This part closes the back of a robot arm's cast base and carries its electrical connections. Heights are from the base's underside, and sides from its centre line. The box's rim runs from 12 to 198 mm high and is about 166 mm wide, with M4 threads at ±54/21, ±73/108 and ±70/189. A plug housing centred at 34/108 passes a body of 34 x 78 mm and takes M4 screws on 32 x 103 mm. A 46 x 84 mm battery board must come out at −28/108 behind a door with M3 screws on 52 x 100 mm. A clamp for the 18 mm cable stands at 215/108 on a foot 30 mm wide and 44 mm high, with two M5 screws 30 mm apart in height, and must bear a tug of 100 N any way. Yearly need: 40.

Everything lies in one plane, so a single laser-cut sheet of 4 mm steel does it, with no bend. The outline follows the rim, 0.5 mm inside it.

The cable clamp sits well outside the box, so the plate grows an arm to that side. It is 46 mm high and turns up at its end to meet the clamp. Pulled square to the plate, 100 N acts about 150 mm out from the rim: 100 × 150 / (46 × 4² / 6) = 122 MPa, about half the yield of S235.

The same 4 mm gives M4 threads 5.7 turns and M5 threads 5, so plug, door and clamp need no nuts inside the closed box.

The plug's window is 35 x 82 mm and the board's 50 x 88 mm, which leaves the board 2 mm all round. A 19.5 mm web stays between the two. The plate is powder-coated after tapping, with the threads plugged, as the coat would choke them. It would also part the plate from the earthed base, and the plug carries the motors' 200 V: a loose wire could make the plate live. So the outer face is masked in a 10 mm circle round the rim's hole at −73/108, and an 8 mm toothed washer goes under that screw. The screw takes the earth into the casting, so it goes in without thread lock, and the base's designer is asked to keep its thread free of paint.

The part in FreeCAD (millimetres):

```python
"""Connector plate. x runs sideways from the base's centre line and y up from its underside; the outer face lies on z = 0."""

import FreeCAD as App
import Part
from FreeCAD import Vector

DRAFT = 0.02  # slope of the cast rim's top and bottom edges toward the sides
CLEAR = {3: 3.4, 4: 4.5, 5: 5.5, 6: 6.6, 8: 9, 10: 11}
BOX_Z0 = 12
BOX_Z1 = 198
BOX_SIDE = [(64, 12), (68, 48), (80, 87), (85, 135), (80, 198)]  # half width, height
BOX_SCREWS = [(s * y, z) for s in (-1, 1) for y, z in ((54, 21), (73, 108), (70, 189))]  # the one at (-73, 108) earths the plate: no coat on the outer face, 10 across
PANEL_T = 4
SOCKET_Y = 34
SOCKET_Z = 108
SOCKET_HOLES = (32, 103)
DOOR_Y = -28
DOOR_Z = 108
DOOR_HOLES = (52, 100)
BOARD = (46, 84, 1.6)
TOW_Y = 215
TOW_Z = (36, 82)
TOW_CLAMP = (30, 44, 31)
TOW_SCREWS = [(0, -15), (0, 15)]
Z = Vector(0, 0, 1)


def corners(u, v):
    return [(a * u / 2, b * v / 2) for a in (-1, 1) for b in (-1, 1)]


def upright_edges(shape):
    return [e for e in shape.Edges if e.BoundBox.ZLength > PANEL_T / 2]


def box_section(inset=0.0, narrow=0.0):
    """The rim's outline, drawn flat with x to the side and y up: crowned above, waisted below."""
    z0, z1 = BOX_Z0 + inset, BOX_Z1 - inset
    side = [(y - inset - narrow, min(max(z, z0 + DRAFT * y), z1 - DRAFT * y)) for y, z in BOX_SIDE]
    bottom, top = Vector(0, z0, 0), Vector(0, z1, 0)
    edges = []
    for s, start, end, run in ((1, bottom, top, side), (-1, top, bottom, side[::-1])):
        p = [Vector(s * y, z, 0) for y, z in run]
        edges += [Part.LineSegment(start, p[0]).toShape(), Part.Arc(*p[:3]).toShape(),
                  Part.Arc(*p[2:]).toShape(), Part.LineSegment(p[4], end).toShape()]
    return Part.Wire(edges)


def shifted(points, x, y):
    return [(x + u, y + v) for u, v in points]


def hole(x, y, radius):
    return Part.makeCylinder(radius, PANEL_T, Vector(x, y, 0))


plate = Part.Face(box_section(0.5, 2)).extrude(Z * PANEL_T)
plate = plate.makeFillet(5, [e for e in upright_edges(plate)
                             if abs(e.CenterOfMass.x) > 1 and abs(e.CenterOfMass.y - BOX_SIDE[2][1]) > 1])

(low, high), y0, y1, top = TOW_Z, TOW_Y - TOW_CLAMP[0] / 2, TOW_Y + TOW_CLAMP[0] / 2, SOCKET_Z + TOW_CLAMP[1] / 2
points = [(0, low), (y1, low), (y1, top), (y0, top), (y0, high), (0, high), (0, low)]
arm = Part.Face(Part.makePolygon([Vector(x, y, 0) for x, y in points])).extrude(Z * PANEL_T)
arm = arm.makeFillet(6, upright_edges(arm))
plate = plate.fuse(arm).removeSplitter()

cuts = [hole(x, y, 2.5) for x, y in shifted(TOW_SCREWS, TOW_Y, SOCKET_Z)]
cuts += [hole(x, y, CLEAR[4] / 2) for x, y in BOX_SCREWS]
for centre, window, holes, m in (((SOCKET_Y, SOCKET_Z), (35, 82), SOCKET_HOLES, 4), ((DOOR_Y, DOOR_Z), (BOARD[0] + 4, BOARD[1] + 4), DOOR_HOLES, 3)):
    opening = Part.makeBox(window[0], window[1], PANEL_T,
                           Vector(centre[0] - window[0] / 2, centre[1] - window[1] / 2, 0))
    cuts.append(opening.makeFillet(2, upright_edges(opening)))
    cuts += [hole(x, y, m / 2) for x, y in shifted(corners(*holes), *centre)]

result = plate.cut(cuts).removeSplitter()
Part.show(result)
```
